This piece covers three motor leads where they leave a drone's speed controller.

- Datum: top of the controller's floor plate; x toward the motor, y across, z up.
- The controller's housing ends at x 64. It is 58 mm wide and 48 high, and its upper 19 mm slope in at 30 degrees from upright.
- The 3 mm floor plate runs on to x 134, with 3.4 mm screw holes at x 80, y ±19. Screws come from below.
- Three leads, about 5.5 mm thick and 7 mm apart, run along x at z 11 and leave toward the motor.
- The motor's turning bell begins at x 137, from z 18 up.
- Rain, spray, sun, vibration, knocks in transport.
- 1,200 a year.

1,200 a year pays for a mould, and PA6-GF30 is stiff enough for a 2 mm wall and insulates the leads.

The cover is an open-bottomed hood in two steps. The first, 58 x 48 mm, carries on the housing's outline with its slopes. The second, 50 x 42 mm, ends at x 134 and leans back 3 degrees, away from the bell. A notch 24 mm wide and 17 high lets out the leads, which take about 20 mm side by side.

All walls draw upward: the sides have 1.5 degrees, and the ends 3, where core and cavity shut on each other. Because of that lean, the gap to the housing grows from 0.5 mm at the foot to 3 mm at the top. The hood is a guard, not a seal. Corners have 1 mm radii inside and 2 outside, which leaves the wall 2.4 mm thick at a square corner; 3 outside would make it even. Two bosses with 2.3 mm holes take 2.9 mm tapping screws.

CAD program (CadQuery, mm):

```python
"""Lead cover."""

import math
import cadquery as cq


def polar(r, angle):
    return r * math.cos(math.radians(angle)), r * math.sin(math.radians(angle))


ESC_BEVEL = 19
PHASE_NOTCH = (24, 17)
COVER_X, COVER_WALL = (64.5, 95, 134), 2
COVER_STEPS = [(58, 48), (50, 42)]  # width, height
COVER_ROUND = COVER_WALL / 2  # in its inside corners
COVER_LEAN = 3  # of its ends, where the core shuts on the cavity
COVER_SCREWS = [(80, 19), (80, -19)]


def facet(bearing, distance, z, slope, inset):
    """A plane that looks outward along the bearing; slope 0 looks up, 90 is upright, 180 looks down."""
    up, out = polar(1, slope)
    normal = cq.Vector(*polar(out, bearing), up)
    return cq.Plane(cq.Vector(*polar(distance, bearing), z) - normal * inset, normal=normal)


def trim(body, plane):
    """Cut away all that lies in front of the plane."""
    return body.cut(cq.Workplane(plane).rect(400, 400).extrude(100))


def lead_cover_step(width, height, end, inset):
    start = COVER_X[0] - inset
    step = cq.Workplane(origin=(start, 0, 0)).box(
        end - start, width, height - inset, centered=(False, True, False)
    )
    step = trim(step, facet(0, end, 0, 90 - COVER_LEAN, inset))
    for bearing in (90, 270):
        step = trim(step, facet(bearing, width / 2, 0, 88.5, inset))
        step = trim(step, facet(bearing, width / 2, height - ESC_BEVEL, 60, inset))
    return step.edges("not(<X or <Z)").fillet(COVER_ROUND + (COVER_WALL - inset) / 2)


def lead_cover_body(inset):
    """Two bevelled steps; with inset, the room inside, which is open toward the controller."""
    tall, low = [
        lead_cover_step(width, height, end, inset)
        for (width, height), end in zip(COVER_STEPS, COVER_X[1:])
    ]
    # the corner where the low step runs into the end of the tall one
    return (
        tall.union(low)
        .faces()
        .filter(lambda face: face.Center().x > COVER_X[1] + 1)
        .edges()
        .filter(lambda edge: edge.Center().x < COVER_X[1] and edge.Center().z > COVER_WALL)
        .fillet(COVER_ROUND + inset / 2)
    )


def lead_cover_notch():
    half, height = PHASE_NOTCH[0] / 2, PHASE_NOTCH[1]
    return (
        cq.Sketch()
        .polygon([(-half - 1, 0), (half + 1, 0), (half, height), (-half, height), (-half - 1, 0)])
        .vertices(">Y")
        .fillet(COVER_ROUND)
    )


def cover_mouth():
    return facet(180, -COVER_X[0], 0, 90 - COVER_LEAN, 0)


def is_boss_root(edge):
    """Whether the edge is where a boss meets the inside of the cover."""
    box = edge.BoundingBox()
    x = COVER_SCREWS[0][0]
    return box.xmin > x - 4 and box.xmax < x + 4 and box.zmin > 30


cone = cq.Solid.makeCone(2.7, 3.2, COVER_STEPS[0][1])
bosses = (
    cq.Workplane()
    .pushPoints(COVER_SCREWS)
    .eachpoint(lambda loc: cone.moved(loc), True, combine=True)
    .intersect(lead_cover_body(COVER_WALL / 2))
)

cover = lead_cover_body(0).cut(lead_cover_body(COVER_WALL))
cover = trim(cover, cover_mouth())
cover = cover.cut(
    cq.Workplane("YZ", origin=(COVER_X[2] - 6, 0, 0)).placeSketch(lead_cover_notch()).extrude(10)
)
cover = cover.union(bosses).edges().filter(is_boss_root).fillet(COVER_ROUND / 2)
cover = cover.cut(cq.Workplane().pushPoints(COVER_SCREWS).circle(2.3 / 2).extrude(9))

result = cover
```
